We need the driven gear of a robot's forearm rotation, 300 a year. It turns a 50 mm steel tube at up to 1,540 rpm in grease, and passes 37 N m at peak, in both directions.

Its pinion has 27 teeth of module 2, 20° pressure angle, 20 mm wide, on a centre 95 mm away.

The datum is the front face of a retaining ring on the tube. The pinion's teeth run from 1 mm behind it to 19 mm ahead. A ball bearing's inner ring begins 44 mm ahead, and the gear must hold it in place. The bearing's outer ring starts at 65 mm diameter and must not be touched; its housing, bored 72, begins 38 mm ahead. A key 8 x 5 x 16, sunk 3.1 mm in the tube, is centred 32 mm ahead.

Other shaft ends pass 79 mm from the axis.

The centre distance settles the teeth: 2 x 95 / 2 - 27 = 68, with tips at 140 mm, 9 mm inside the other shaft ends. The face is 18 mm wide, so the 20 mm pinion covers it with 1 mm over at each side. The load is light, 37 N m / 0.068 m = 540 N at the teeth, but they reverse all day. I therefore take 16MnCr5, hobbed and case hardened. Each tooth is cut 0.1 mm thin so that the pair still turns freely after hardening.

A hub of 62 mm carries on forward to the bearing. It works as the spacer that holds the inner ring, stays clear of the outer ring, and covers the key. It is 0.05 mm shorter than the space, so the retaining ring still goes on.

The bore is ground after hardening, 0.03 mm over the tube's nominal 50 mm. Eight 18 mm holes take weight out of the web.

The model, in build123d:

```python
"""J4 wheel."""

import math
from typing import NamedTuple
from build123d import *

SLIP = 0.03  # what the bore is over the tube's nominal diameter
KEY_PLAY = 0.01  # of a key in its hub
END_PLAY = 0.05
THINNED = 0.05
PITCH = {3: 0.5, 4: 0.7, 5: 0.8, 6: 1, 8: 1.25, 10: 1.5, 12: 1.75, 16: 2}
TAP_DRILL = {3: 2.5, 4: 3.3, 5: 4.2, 6: 5, 8: 6.8, 10: 8.5, 12: 10.2, 16: 14}
WAYS = {"+X": (1, 0, 0), "-X": (-1, 0, 0), "+Y": (0, 1, 0), "-Y": (0, -1, 0), "+Z": (0, 0, 1), "-Z": (0, 0, -1)}


def facing(way, x=0, y=0, z=0):
    """A plane through a point that looks along way. Its x is +X, or +Z on a plane that looks along X."""
    return Plane((x, y, z), x_dir=WAYS["+Z" if "X" in way else "+X"], z_dir=WAYS[way])


def polar(radius, angle):
    return radius * math.cos(math.radians(angle)), radius * math.sin(math.radians(angle))


def ring_of(count, radius, start=None):
    """Evenly spaced points; they straddle the x axis unless start is given."""
    return [polar(radius, (180 / count if start is None else start) + k * 360 / count) for k in range(count)]


class Holes(NamedTuple):
    """Holes of one size in a face. kind: "drill", "ream" or "tap"; sink: diameter and depth of a counterbore; fine: a fine thread's pitch."""
    face: Plane
    at: list
    d: float
    depth: float
    kind: str = "drill"
    through: bool = True
    sink: tuple = (0, 0)
    fine: float = 0

    @property
    def pitch(self):
        return self.fine or PITCH.get(self.d, 0)

    @property
    def tap_drill(self):
        return self.d - self.fine if self.fine else TAP_DRILL.get(self.d, 0)

    @property
    def drilled(self):
        """How deep the drill's full diameter goes."""
        return self.depth + (0 if self.through else {"tap": 2.5 * self.pitch, "ream": 1, "drill": 0}[self.kind])

    def places(self, lift=0):
        """Where the screws' heads bear."""
        return [self.face.location * Pos(u, v, lift - self.sink[1]) for u, v in self.at]


class Key(NamedTuple):
    """A parallel key, DIN 6885: width, height, depth in the shaft, length."""
    w: float
    h: float
    sunk: float
    length: float

    def top(self, shaft_d):
        return shaft_d / 2 - self.sunk + self.h


class Clip(NamedTuple):
    """A circlip, DIN 471: shaft, groove, thickness, and the widths of its back and its lugs."""
    d: float
    groove: float
    t: float
    back: float
    lug: float

    @property
    def width(self):
        return {1: 1.1, 1.2: 1.3, 1.5: 1.6, 1.75: 1.85, 2: 2.15}[self.t]


class Bearing(NamedTuple):
    bore: float
    outside: float
    width: float

    @property
    def corner(self):
        return 0.3 if self.bore < 20 else 0.6

    @property
    def balls(self):
        """Radius of the balls' circle, and of a ball."""
        return (self.bore + self.outside) / 4, 0.14 * (self.outside - self.bore)


class Gear(NamedTuple):
    module: float
    teeth: int
    width: float
    thinned: float = THINNED

    @property
    def backlash(self):
        """What is taken off each tooth."""
        return self.thinned * self.module

    @property
    def r(self):
        return self.module * self.teeth / 2

    @property
    def tip(self):
        return self.r + self.module


KEY_4 = Key(4, 4, 2.5, 20)
KEY_8 = Key(8, 5, 3.1, 16)
LOW_KEY = Key(6, 4, 2.5, 16)
CLIP_32 = Clip(32, 30.3, 1.5, 3.6, 5.2)
B6901 = Bearing(12, 24, 6)
B6910 = Bearing(50, 72, 12)
BOSS_FRONT = 300
WHEEL_WIDTH = 18
STAGE_MODULE = 2
WHEELS = {axis: Gear(STAGE_MODULE, teeth, WHEEL_WIDTH) for axis, teeth in ((4, 68), (5, 63), (6, 58))}
WHEEL_X = {4: 230, 5: 204, 6: 180}
ROOT_BEARING_Z = -26
ROOT_BEARING_X = BOSS_FRONT + ROOT_BEARING_Z
ROD_BEARING_X = WHEEL_X[6] + WHEEL_WIDTH + 4
WHEEL_BORE = {4: B6910.bore, 5: CLIP_32.d, 6: B6901.bore}
WHEEL_KEY = {4: KEY_8, 5: LOW_KEY, 6: KEY_4}
WHEEL_HUB = {4: (62, ROOT_BEARING_X - WHEEL_X[4]), 5: (0, WHEEL_WIDTH), 6: (19, ROD_BEARING_X - WHEEL_X[6])}


def outline(points, on=Plane.XY):
    """A sketch through points (u, v), or (u, v, corner radius)."""
    with BuildSketch() as sketch:
        with BuildLine():
            Polyline([p[:2] for p in points], close=True)
        make_face()
        for u, v, *radius in points:
            if radius:
                fillet(sketch.vertices().sort_by_distance((u, v, 0))[0], radius[0])
    return on * sketch.sketch


def turned(section, on=Plane.XY, mode=Mode.ADD):
    """Revolves a half section of points (radius, height) about the plane's normal."""
    return revolve(outline(section, Plane(on.origin, on.x_dir, -on.y_dir)), Axis(on.origin, on.z_dir), mode=mode)


def stepped(start, *steps, lead=0.5):
    """One side of a turned section: steps (diameter, end) from start, with the corners of both ends broken."""
    points, z = [], start
    for d, end in steps:
        points += [(d / 2, z), (d / 2, end)]
        z = end
    (r0, z0), (r1, z1) = points[0], points[-1]
    return [(r0 - lead, z0), (r0, z0 + abs(lead)), *points[1:-1], (r1, z1 - abs(lead)), (r1 - lead, z1)]


def bored(start, *steps):
    return stepped(start, *steps, lead=-0.5)


class Round(NamedTuple):
    """A turned piece: its outside and bore as points (radius, z) with z rising, and its ring grooves (clip, z)."""
    outside: list
    bore: list = ()
    grooves: list = ()

    def build(self):
        turned([*self.outside, *(self.bore or [(0, self.outside[0][1]), (0, self.outside[-1][1])])[::-1]])
        for clip, z in self.grooves:
            ring_groove(clip, z)


def ring_groove(clip, z):
    near, far = clip.groove / 2, clip.d / 2 + 0.2
    turned([(near, z), (far, z), (far, z + clip.width), (near, z + clip.width)], mode=Mode.SUBTRACT)


def drill(*patterns):
    for holes in patterns:
        r, depth, (sink_d, sink) = holes.d / 2, holes.drilled if holes.kind == "ream" else holes.depth, holes.sink
        core = holes.tap_drill / 2 if holes.kind == "tap" else r
        mouth = [(sink_d / 2, 0.5), (sink_d / 2, -sink), (r, -sink)] if sink else [(r, 0.5)]
        foot = [(0, -depth)] if holes.through else [(core, -depth), (core, -holes.drilled), (0, -holes.drilled - core * math.tan(math.radians(31)))]
        with BuildPart(mode=Mode.PRIVATE) as tool:
            turned(list(dict.fromkeys([(0, 0.5), *mouth, (r, -depth), *foot])))
        add([holes.face.location * Pos(u, v) * tool.part for u, v in holes.at], mode=Mode.SUBTRACT)


def keyway_top(key, shaft_d):
    return key.top(shaft_d) + 0.3


def keyway(key, shaft_d, start, end):
    top, half = keyway_top(key, shaft_d), (key.w + KEY_PLAY) / 2
    extrude(outline([(0, -half), (top, -half), (top, half), (0, half)], Plane.XY.offset(start)), end - start, dir=WAYS["+Z"], mode=Mode.SUBTRACT)


def flank(module, teeth, backlash):
    """Radius and half angle of an involute tooth at its root, where the involute begins, halfway and at its tip."""
    pitch = module * teeth / 2
    base, root, tip = pitch * math.cos(math.radians(20)), pitch - 1.25 * module, pitch + module

    def half(r):
        roll = math.acos(min(1, base / r))
        return math.degrees((math.pi * module / 2 - backlash) / (2 * pitch) + math.tan(math.radians(20)) - math.radians(20) - math.tan(roll) + roll)

    low = max(base, root + 0.3 * module)
    return [(root, half(low) + math.degrees(0.12 * module / root)), *((r, half(r)) for r in (low, (low + tip) / 2, tip))]


def hob(gear, z):
    """Cuts the teeth of a spur gear from z upward; one tooth stands on +x."""
    root, low, middle, tip = flank(gear.module, gear.teeth, gear.backlash)
    step = 360 / gear.teeth
    with BuildLine(mode=Mode.PRIVATE) as gap:
        fall, rise = ([polar(r, step / 2 + side * (step / 2 - a)) for r, a in (root, low, middle, tip)] for side in (-1, 1))
        ThreePointArc(fall[1:])
        ThreePointArc(rise[1:])
        Polyline(fall[1], fall[0], rise[0], rise[1])
        Polyline(fall[3], polar(gear.tip + 1, tip[1]), polar(gear.tip + 1, step - tip[1]), rise[3])
    cutter = Solid.extrude(Face(gap.wire()), (0, 0, gear.width))
    add([Pos(0, 0, z) * Rot(0, 0, k * step) * cutter for k in range(gear.teeth)], mode=Mode.SUBTRACT)


def wheel_blank(axis):
    (hub, length), tips = WHEEL_HUB[axis], 2 * WHEELS[axis].tip
    steps = [(tips, WHEEL_WIDTH), (hub, length - END_PLAY)] if hub else [(tips, length - END_PLAY)]
    return Round(stepped(0, *steps), bored(0, (WHEEL_BORE[axis] + SLIP, length - END_PLAY)))


WHEEL_WINDOWS = {axis: Holes(facing("-Z"), ring_of(8, wheel.r - 19), 18, WHEEL_WIDTH) for axis, wheel in WHEELS.items()}
axis = 4

with BuildPart() as wheel:
    wheel_blank(axis).build()
    hob(WHEELS[axis], 0)
    keyway(WHEEL_KEY[axis], WHEEL_BORE[axis], 0, WHEEL_HUB[axis][1])
    drill(WHEEL_WINDOWS[axis])

result = wheel.part
```
